A mobile robot charges by driving gently against a station with two sprung contacts. Your part holds the robot's two copper strips and insulates them from each other and from the steel behind: 20 A at up to 56 V.

Zero is the front face of a steel bracket, on the strips' common centre. The bracket has M5 nuts at (±47, ±18) mm. The strips are 72 by 14 by 4 mm, level, centred 14 mm above and below zero, with their faces 17 mm in front of the bracket. M4 screws clamp each strip at ±28 mm through copper posts, 8 mm across and 13 long, which have a collar at the back, 12 across and 3 thick. The collars stand in an opening in the bracket, 74 mm wide, which runs from 22 mm below zero up through the bracket's top edge. The robot's cover surrounds the part with a 122 by 64 mm opening, its outer face 9 mm in front of the bracket. The station may meet the part slightly off line. 200 robots a year, one each.

Acetal insulates, machines cleanly and slides well against a station that arrives off line. At 200 a year I mill it from plate in one setting; a mould wouldn't pay.

The block is 120 by 62 mm, which leaves 1 mm all round in the cover's opening, and 16 mm thick. The strips lie in pockets 3.2 mm deep and rest on the posts' ends, so they stand 1 mm proud and touch first, and the pocket walls keep them from turning. Between the pockets 13.7 mm of plastic remains. Four 8.2 mm holes let the copper posts through. They are 13 mm long and the plastic under the pockets is 12.8 mm thick, so the screws clamp copper on copper. Pockets only 3 mm deep would leave no margin: where the plastic came out thicker than the posts, the screws would clamp it instead, and its creep could loosen the joint. A strip pressed back to its pocket's floor still stands 0.8 mm proud.

A 5 mm chamfer round the front edge lets an off-line contact ride on. The M5 heads sink into counterbores 6 mm deep, out of the station's reach.

CAD program (FreeCAD, mm):

```python
"""Charging block."""

import FreeCAD as App
import Part
from FreeCAD import Vector

SIDES = (-1, 1)  # both ways from the centre; x runs across the robot, y up, z toward the station
CLEAR = {3: 3.4, 4: 4.5, 5: 5.5, 6: 6.6, 8: 9.0}


def corners(x, y):
    return [(a * x, b * y) for a in SIDES for b in SIDES]


DOCK_W = 120
DOCK_H = 62
DOCK_T = 16
DOCK_BEVEL = 5
DOCK_SCREWS = corners(47, 18)
DOCK_SUNK = 6
STRIP_L = 72
STRIP_W = 14
STRIP_SUNK = 3
POST_PROUD = 0.2  # the posts rise so far above the pockets' floors, so that the screws clamp copper and not plastic
STRIP_Y = 14
STRIP_SCREW_X = 28
CONTACT_POST_D = 8


def rods(d, z0, z1, places):
    return [Part.makeCylinder(d / 2, z1 - z0, Vector(x, y, z0)) for x, y in places]


def rounded(w, h, radius, z0, z1, at=(0, 0)):
    block = Part.makeBox(w, h, z1 - z0, Vector(at[0] - w / 2, at[1] - h / 2, z0))
    upright = [e for e in block.Edges if abs(e.Vertexes[0].Z - e.Vertexes[1].Z) > 0.01]
    return block.makeFillet(radius, upright)


STRIP_STUDS = corners(STRIP_SCREW_X, STRIP_Y)


def strip_pocket(side):
    floor = DOCK_T - STRIP_SUNK - POST_PROUD
    return rounded(STRIP_L + 0.3, STRIP_W + 0.3, 2.2, floor, DOCK_T, (0, side * STRIP_Y))


insulator = rounded(DOCK_W, DOCK_H, DOCK_BEVEL + 1, 0, DOCK_T)
top_edges = [e for e in insulator.Edges if e.CenterOfMass.z > DOCK_T - 0.01]
insulator = insulator.makeChamfer(DOCK_BEVEL, top_edges)
for side in SIDES:
    insulator = insulator.cut(strip_pocket(side))
insulator = insulator.cut(rods(CONTACT_POST_D + 0.2, 0, DOCK_T, STRIP_STUDS))
insulator = insulator.cut(rods(CLEAR[5], 0, DOCK_T, DOCK_SCREWS))
insulator = insulator.cut(rods(10, DOCK_T - DOCK_SUNK, DOCK_T, DOCK_SCREWS))

result = insulator
Part.show(result)
```
